This housing turns on a fixed upright spindle and carries the inner link of a lifting arm; heights are from its underside. It holds two opposed 30210 bearings (90 mm outside) with the backs of their outer rings at 33.75 and 144.25 mm, a 95 × 10 mm seal at the bottom, a cap on top at 184 with a 90 mm spigot and four M6 screws on a 116 mm circle, an M16 × 1.5 grease nipple at 40, and at 92 an M20 screw that presses a 17.3 mm pad on the spindle's 57 mm sleeve. The link, a tube 80 mm wide and 120 high, starts 57 mm from the axis at height 53, and brings 5.7 kN of pull, 2.2 kN of weight and 1.1 kN·m of roll. Indoors, with dust; 100 a year.

The roll of 1.1 kN·m over the 127 mm between the middles of the outer rings is about 9 kN on each, so the housing must be stiff and its seats in line. I turn it to 140 mm from S355 round bar of 150 mm and drill it through, because stock hollow bar of this size has a bore of 80 mm or more, too wide for the 60 mm between the bearings. I bore the seats after the arm is welded on.

A flat milled 57 mm from the axis is 81 mm wide, just enough for the 80 mm tube. It still leaves 12 mm of wall at the upper bearing's seat.

Between the bearings the bore narrows to 60 mm, which clears the sleeve by 1.5 mm all round and gives the M20 thread a thick wall. Behind each seat is a 12 mm long recess of 80 mm diameter, with room for the bearing's cage, for grease and for a drift to knock the ring out. The grease hole opens into the lower recess.

The model, in OpenSCAD:

```openscad
// Shoulder hub.

$fn = 192;

COLUMN_TOP = 1935;
SOCKET_T = 12;
BORE_PRESS = 0.02;
HUB_D = 140;
HUB_GAP = 4;
SHOULDER_HUB_H = 184;
CUP_D = 90;
TAPER_W = 21.75;
ABUTMENT_D = 80;
ABUTMENT_L = 12;
GREASE_Z = 40;
GREASE_THREAD = 16;
GREASE_PITCH = 1.5;
GREASE_ANGLE = -90;
COLLAR_H = 16;
SEAL_D = 95;
SEAL_W = 10;
HUB_BORE = 60;
CONE_SINK = 18;
CAP_PCD = 116;
CAP_THREAD = 6;
CAP_PITCH = 1;
DRAG_THREAD = 20;
DRAG_PITCH = 2.5;
DRAG_SCREW_L = 20;
INNER_TUBE = [80, 120, 6];
INNER_Z = 2004;
INNER_FLAT = 57;
SHOULDER_Z = COLUMN_TOP + SOCKET_T;
eps = 0.01;

// A hole that goes down from the origin.
module drilled(d, depth) {
    translate([0, 0, -depth])
        cylinder(d = d, h = depth + eps);
}

// A tapped hole, with a core that runs on below the thread.
module tapped(d, depth, pitch, core) {
    drilled(d, depth);
    drilled(d - pitch, core);
}

// Seats for the seal and both bearings; behind each seat is room for the cage, for grease and for a drift.
module hub(h, edge = 1) {
    low = COLLAR_H - HUB_GAP + TAPER_W;
    high = h - CONE_SINK - TAPER_W;
    hub_r = HUB_D / 2;
    seal_r = (SEAL_D - BORE_PRESS) / 2;
    cup_r = (CUP_D - BORE_PRESS) / 2;
    abutment_r = ABUTMENT_D / 2;
    bore_r = HUB_BORE / 2;

    rotate_extrude()
        polygon([
            // outside, upwards
            [hub_r - edge, 0],
            [hub_r, edge],
            [hub_r, h - edge],
            [hub_r - edge, h],
            // upper bearing
            [cup_r + edge, h],
            [cup_r, h - edge],
            [cup_r, high],
            [abutment_r + edge, high],
            [abutment_r, high - edge],
            [abutment_r, high - ABUTMENT_L],
            // bore
            [bore_r + edge, high - ABUTMENT_L],
            [bore_r, high - ABUTMENT_L - edge],
            [bore_r, low + ABUTMENT_L + edge],
            [bore_r + edge, low + ABUTMENT_L],
            // lower bearing
            [abutment_r, low + ABUTMENT_L],
            [abutment_r, low + edge],
            [abutment_r + edge, low],
            [cup_r, low],
            [cup_r, SEAL_W + edge],
            [cup_r + edge, SEAL_W],
            // seal
            [seal_r, SEAL_W],
            [seal_r, edge],
            [seal_r + edge, 0]
        ]);
}

module seat(x, z, height) {
    translate([x, -HUB_D / 2, z - 0.5])
        cube([HUB_D, HUB_D, height + 1]);
}

module hub_holes(h, grease_angle) {
    // cap screws
    for (angle = [45 : 90 : 315])
        rotate([0, 0, angle])
            translate([CAP_PCD / 2, 0, h])
                tapped(CAP_THREAD, 12, CAP_PITCH, 12 + 3 * CAP_PITCH);

    // drag screw
    translate([0, -HUB_D / 2, h / 2])
        rotate([90, 0, 0])
            tapped(DRAG_THREAD, DRAG_SCREW_L + 6, DRAG_PITCH, (HUB_D - HUB_BORE) / 2 + 2);

    // grease nipple
    translate([0, 0, GREASE_Z])
        rotate([0, 90, grease_angle])
            translate([0, 0, HUB_D / 2]) {
                tapped(GREASE_THREAD, 10, GREASE_PITCH, 10 + 3 * GREASE_PITCH);
                drilled(4, (HUB_D - ABUTMENT_D) / 2 + 1);
            }
}

difference() {
    hub(SHOULDER_HUB_H);
    seat(INNER_FLAT, INNER_Z - SHOULDER_Z - HUB_GAP, INNER_TUBE[1]);
    hub_holes(SHOULDER_HUB_H, GREASE_ANGLE);
}
```
